Upper body and rear wall of a round robot vacuum, 350 mm across. Datum: floor under its middle; y rearward, z up, mm.

- A bumper forms the front half of the wall, z 20.5 to 81.5, and moves 3 mm toward this part. Four webs inside it, 54° and 84° to either side of the nose, reach in to a radius of 168.
- Chassis posts at (±56, −92), (±119, −58), (−38, 157), (80, 142), (−155, 56) and (158, 20) end at z 70.
- A lidar 31 mm high from its mounting face stands at (0, −60), its motor at (−42, −48). Its head must end at z 93.
- A guard over the lidar is screwed down at three places 48.5 mm from the lidar's middle, with the undersides of its lugs at z 75.3.
- Three keys, 14 wide and 20 apart, come up through the deck in a row at y −126. Their bar is glued under the deck.
- The dust bin lifts out through an opening 200 wide, from y 2 to 52.
- A rear panel 84 wide reaches z 74. Dust leaves at x 112, z 36, through 24 × 20; fan air at x −70, z 37. A speaker sits behind the right flank at z 52.
- Lids rest at z 78.3; the user lifts the rear one off without tools.
- Needed: 300,000 a year.

Making wall and deck one piece saves a seam round the visible rear and stiffens both. It is an ABS moulding, 2.2 mm in the wall and 2 mm in the deck.

- The lidar's 31 mm height puts its seat at z 62, so it stands in a well 16 mm below the deck.
- The guard's lugs are sunk into the well's edge, 3 mm deep in a deck of 2 mm, so they need pads under them. Round pads of 10 mm would leave slits through the deck beside the well's wall, 0.3 mm wide or less at their narrowest, and mould steel that thin won't last. So the pads run on, 10 mm wide, into the well's wall, and leave 1.8 mm under the lugs.
- The deck runs forward over the whole round, while the wall stops 11 mm behind the middle. Tongues cover the gap in which the bumper moves.
- Eight screw seats are sunk into the deck, so the lids lie flat above the heads.
- Four magnet pockets and two dowel sockets hold and place the loose lid. Four more sockets take the pressed pegs of the fixed one.
- Dust port, exhaust grille and speaker slots face sideways, and each needs a slide. The gap for the rear panel is open at the bottom, with sides that lean 4°, and needs none.

The model, in CadQuery:

```python
"""Top shell."""

from math import acos, atan2, cos, degrees, hypot, radians, sin, sqrt, tan
import cadquery as cq

DRAFT, FREE_DRAFT = 0.5, 1  # on every wall along the pull; on hidden round walls, which have room for more
SHUT_OFF = 4  # the lean of edges along which cavity and core shut on each other
SHUT_LEAN = tan(radians(SHUT_OFF))
PLANES = {"z": ("XY", 1), "x": ("YZ", 1), "y": ("XZ", -1)}  # outlines lie in (x, y), (y, z), (x, z)


def polar(radius, angle, centre=(0, 0)):
    return centre[0] + radius * cos(radians(angle)), centre[1] + radius * sin(radians(angle))


def bearing(a, b):
    return degrees(atan2(b[1] - a[1], b[0] - a[0]))


def rim(radius, angle):
    """A place on the robot's round, by its angle from the nose toward the robot's left."""
    return polar(radius, angle - 90)


def paired(*places):
    return [(side * x, *rest) for x, *rest in places for side in (1, -1)]


def mitre(before, after, by):
    """The shift of a corner whose two sides, with these normals, move out by so much."""
    half = ((after - before + 180) % 360 - 180) / 2
    return polar(by / cos(radians(half)), before + half)


def hull(*circles):
    """An outline: a belt laid anticlockwise round circles (place, radius)."""
    return tuple((*place, radius) for place, radius in circles)


def outline(*corners, r=0):
    """A convex outline through corners (x, y) or (x, y, radius), anticlockwise."""
    circles = []
    for before, corner, after in zip(corners[-1:] + corners[:-1], corners, corners[1:] + corners[:1]):
        radius = corner[2] if len(corner) > 2 else r
        dx, dy = mitre(bearing(before, corner) - 90, bearing(corner, after) - 90, -radius)
        circles.append((corner[0] + dx, corner[1] + dy, radius))
    return tuple(circles)


def symmetric(*corners, r=0):
    """An outline from its half at +x, listed from -y to +y."""
    return outline(*corners, *((-x, *rest) for x, *rest in reversed(corners) if x), r=r)


def rect(x0, x1, y0, y1, r=0):
    (x0, x1), (y0, y1) = sorted((x0, x1)), sorted((y0, y1))
    return outline((x0, y0), (x1, y0), (x1, y1), (x0, y1), r=r)


def tile(place, width, height, r=0):
    x, y = place
    return rect(x - width / 2, x + width / 2, y - height / 2, y + height / 2, r=r)


def slot(a, b, width):
    return hull((a, width / 2), (b, width / 2))


def profile(plane, shape, grow=0):
    """Draws an outline on a workplane, grown or shrunk all round."""
    normals = [bearing(a, b) - degrees(acos((a[2] - b[2]) / hypot(b[0] - a[0], b[1] - a[1]))) for a, b in zip(shape, shape[1:] + shape[:1])]
    corners = []
    for (x, y, r), before, after in zip(shape, normals[-1:] + normals[:-1], normals):
        if r:
            sweep = (after - before) % 360
            corners.append([polar(r + grow, before + sweep * k, (x, y)) for k in (0, 0.5, 1)])
        else:
            dx, dy = mitre(before, after, grow)
            corners.append([(x + dx, y + dy)])
    path = plane.moveTo(*corners[0][0])
    for i, corner in enumerate(corners):
        if i:
            path = path.lineTo(*corner[0])
        if len(corner) == 3:
            path = path.threePointArc(corner[1], corner[2])
    return path.close()


def block(shape, start, end, grow=0, draft=DRAFT, along="z"):
    """An outline extruded from start to end. It narrows by its draft."""
    plane, sign = PLANES[along]
    near = profile(cq.Workplane(plane).workplane(offset=sign * start), shape, grow)
    if not draft:
        return near.extrude(sign * (end - start))
    shrink = abs(end - start) * tan(radians(draft))
    return profile(near.workplane(offset=sign * (end - start)), shape, grow - shrink).loft(ruled=True)


def blocks(shapes, start, end, **how):
    return cq.Workplane("XY").newObject([block(shape, start, end, **how).val() for shape in shapes])


def turned(*corners):
    """A half section (radius, z) revolved about the z axis."""
    return cq.Workplane("YZ").polyline(corners).close().revolve(360, (0, 0, 0), (0, 1, 0))


def standing(section, places):
    """Copies of a turned half section (radius, z) at places."""
    solid = turned(*section).val()
    return cq.Workplane("XY").pushPoints(places).eachpoint(lambda location: solid.moved(location))


def discs(places, d, top, bottom, draft=DRAFT):
    """Round bosses or holes that narrow downward by their draft."""
    end = d / 2 - (top - bottom) * tan(radians(draft))
    return standing([(0, top), (d / 2, top), (end, bottom), (0, bottom)], places)


def sockets(places, d, mouth, floor):
    """Seats and bearings: a lead-in, a drafted length, and a land that is true to size."""
    land = floor + SEAT_LAND
    wide = d / 2 + (mouth - land) * tan(radians(DRAFT))
    return standing([(0, mouth), (wide + 0.3, mouth), (wide, mouth - 0.3), (d / 2, land), (d / 2, floor), (0, floor)], places)


def pilot_holes(places, mouth, floor, screw):
    radius, taper = PILOT[screw] / 2, (mouth - floor) / 2 * tan(radians(DRAFT))
    return standing([(0, mouth), (radius + taper + 0.35, mouth), (radius + taper, mouth - 0.45), (radius - taper, floor), (0, floor)], places)


LARGE, SMALL = 2.9, 2.2  # thread-forming screws
PILOT = {LARGE: 2.3, SMALL: 1.75}
BOSS, CLEAR = {LARGE: 6.2, SMALL: 4.8}, {LARGE: 3.2, SMALL: 2.5}
SEAT_LAND = 2.8
R = 175
BAND_LOW, BAND_TOP, BAND_WALL = 20.5, 81.5, 2.2  # bumper and rear wall
BUMPER_END = 2
SHELL_START = 11
LID_LOW = 79.3
LIP_R = 168
DECK_LOW = 76.3
DECK_TOP = 78.3
WALL = 2.2
FLOOR = BAND_LOW + WALL
LIDAR = (0, -60)
LIDAR_SEAT = 62
LIDAR_MOTOR = (-42, -48)
GUARD_FOOT = 75.3
LIDAR_SCREWS = [polar(36.5, a, LIDAR) for a in (-135, -45, 45, 110)]
GUARD_SCREWS = [polar(48.5, a, LIDAR) for a in (-160, -20, 80)]
KEYS, KEY_Y, KEY_PITCH, KEY_W = 3, -126, 20, 14
KEY_ROOT = KEY_Y + 14
KEY_PINS = paired((KEY_PITCH / 2, KEY_ROOT + 2))
KEY_PLACES = [(KEY_PITCH * (k - 1), KEY_Y) for k in range(KEYS)]
BEZEL_Z = 50.5
SPEAKER_ANGLE = -101
SPEAKER_Z = 52
LID_MAGNETS = paired((143, -24), (42, 128))
LID_PEGS = paired((118, -78), (58, -138))
LID_DOWELS, LID_PEG, LID_SOCKET = paired((143, -12)), 4, DECK_TOP - 3.9
BIN_CORNERS = (100, 2.2, 4), (100, 33.2, 6), (52, 52, 10)
BIN_WELL = symmetric(*BIN_CORNERS)
EMPTY_X, EMPTY_Z, EXHAUST_X = 112, 36, -70  # the ports in the rear wall
SHELL_SEAT, SHELL_POSTS, SHELL_PILLARS = 70, paired((56, -92), (119, -58)), [(-38, 157), (80, 142), (-155, 56), (158, 20)]
BUMPER_SCREWS = [rim(165, a) for a in (-84, -54, 54, 84)]
PANEL_HALF = 42
PANEL_TOP = 74


def band_ring():
    """Wall and rim of bumper and top shell; the rim falls toward the lid."""
    top_r, inside = R - (BAND_TOP - BAND_LOW) * tan(radians(DRAFT)), R - BAND_WALL - (BEZEL_Z - BAND_LOW) * tan(radians(DRAFT))
    lining = [(inside + (BEZEL_Z - z) * tan(radians(FREE_DRAFT)), z) for z in (DECK_TOP + 0.3, BAND_LOW)]
    ring = turned((R, BAND_LOW), (top_r, BAND_TOP), (top_r - 2.6, BAND_TOP), (LIP_R, LID_LOW + 0.5), (LIP_R, DECK_TOP + 0.3), *lining)
    return ring.edges(">Z").edges(cq.selectors.RadiusNthSelector(-1)).fillet(1.2)


LIDAR_WELL = hull((LIDAR, 41.5), (LIDAR_MOTOR, 15))
EMPTY_PORT = tile((EMPTY_X, EMPTY_Z), 24, 20, 5)

# rear wall and deck
gussets = symmetric((171.1, FLOOR), (171.1 - (DECK_LOW - FLOOR) * SHUT_LEAN, DECK_LOW))  # inside the tongues' front edges
shell = (
    band_ring()
    .union(turned((160, DECK_LOW), (R - 1.6, DECK_LOW), (R - 1.6, DECK_TOP + 0.8), (LIP_R, DECK_TOP + 0.8), (LIP_R, DECK_TOP), (160, DECK_TOP)))
    .union(blocks([tile((side * 170, SHELL_START), 7.4, 5.4) for side in (1, -1)], DECK_LOW, FLOOR + 0.3))
    .intersect(block(rect(-200, 200, SHELL_START, 200), BAND_LOW - 1, BAND_TOP + 1))
    .union(blocks([rect(side * 160, side * 171.9, BUMPER_END + 0.6, SHELL_START + 1.4) for side in (1, -1)], FLOOR + 0.3, DECK_TOP))  # tongues behind the bumper's gaps
    .cut(block(rect(-169.6, 169.6, BUMPER_END + 2.2, SHELL_START + 4), FLOOR, DECK_LOW))
    .cut(block(gussets, -8, SHELL_START, draft=0, along="y").intersect(block(rect(-R, R, -6, BUMPER_END + 3.4), FLOOR, DECK_LOW)))
    .union(cq.Workplane("XY", origin=(0, 0, DECK_LOW)).circle(LIP_R - 0.4).extrude(DECK_TOP - DECK_LOW))
    .cut(blocks([tile((x * 1.025, y * 1.025 + 1.5), 8, 9, 2) for x, y in BUMPER_SCREWS], DECK_TOP, DECK_LOW))  # for the bumper's webs
    .cut(block(rect(-PANEL_HALF, PANEL_HALF, 155, 185), BAND_LOW, PANEL_TOP + 0.2, grow=0.4, draft=SHUT_OFF))  # for the rear panel
    .cut(block(BIN_WELL, DECK_TOP, DECK_LOW))
)

# lidar well
shell = (
    shell.union(block(LIDAR_WELL, DECK_LOW, LIDAR_SEAT - 1.8, grow=1.7, draft=3))
    .union(blocks([slot(polar(40, bearing(LIDAR, p), LIDAR), p, 10) for p in GUARD_SCREWS], DECK_LOW, 73.5))  # they run into the well's wall, and close the deck under the guard's lugs
    .union(discs(GUARD_SCREWS, BOSS[SMALL], 73.5, 70))
    .union(discs(LIDAR_SCREWS, BOSS[SMALL], LIDAR_SEAT - 1.8, 57))
    .cut(block(LIDAR_WELL, DECK_TOP, LIDAR_SEAT, draft=3))
    .cut(blocks([slot(polar(40, bearing(LIDAR, p), LIDAR), p, 6.8) for p in GUARD_SCREWS], DECK_TOP, GUARD_FOOT))
    .cut(block(hull(((0, -60), 20), (LIDAR_MOTOR, 12.6)), LIDAR_SEAT, 58))  # for the lidar's motor and lead
    .cut(pilot_holes(GUARD_SCREWS, GUARD_FOOT, 69, SMALL))
    .cut(pilot_holes(LIDAR_SCREWS, LIDAR_SEAT, 56, SMALL))
)

# screw seats, lid and keys
shell = (
    shell.union(discs(SHELL_POSTS + SHELL_PILLARS, 10, DECK_LOW, SHELL_SEAT))
    .cut(discs(SHELL_POSTS + SHELL_PILLARS, 6.8, DECK_TOP, SHELL_SEAT + 2))
    .cut(discs(SHELL_POSTS + SHELL_PILLARS, CLEAR[LARGE], SHELL_SEAT + 2, SHELL_SEAT, draft=0))
    .union(discs(LID_MAGNETS, 9, DECK_LOW, LID_SOCKET))
    .union(discs(LID_PEGS + LID_DOWELS, LID_PEG + 3.4, DECK_LOW, LID_SOCKET))
    .cut(sockets(LID_PEGS + LID_DOWELS, LID_PEG, DECK_TOP, LID_SOCKET))
    .cut(discs(LID_MAGNETS, 6.1, DECK_TOP, DECK_TOP - 2.6, draft=0))
    .cut(block(slot(KEY_PLACES[0], KEY_PLACES[-1], KEY_W + 0.8), DECK_TOP, DECK_LOW))
    .union(discs(KEY_PINS, 1.6, DECK_LOW, DECK_LOW - 1.6))  # locate the keys
    .union(blocks([tile((x, 100), 1.4, 84) for x in (-46, 54)], DECK_LOW, DECK_LOW - 0.6))
)

# openings in the wall
speaker_y = rim(R, SPEAKER_ANGLE)[1]
shell = (
    shell.cut(block(EMPTY_PORT, R, 110, along="y"))
    .cut(blocks([tile((EXHAUST_X + dx, 28 + 3.6 * k), 19, 1.9, 0.6) for dx in (-11, 11) for k in range(6)], 170, 140, along="y"))
    .cut(blocks([tile((speaker_y + 3.2 * k, SPEAKER_Z), 1.6, 2 * sqrt(8.5**2 - (3.2 * k) ** 2), 0.6) for k in range(-2, 3)], -R, -166, along="x"))
)

result = shell
```
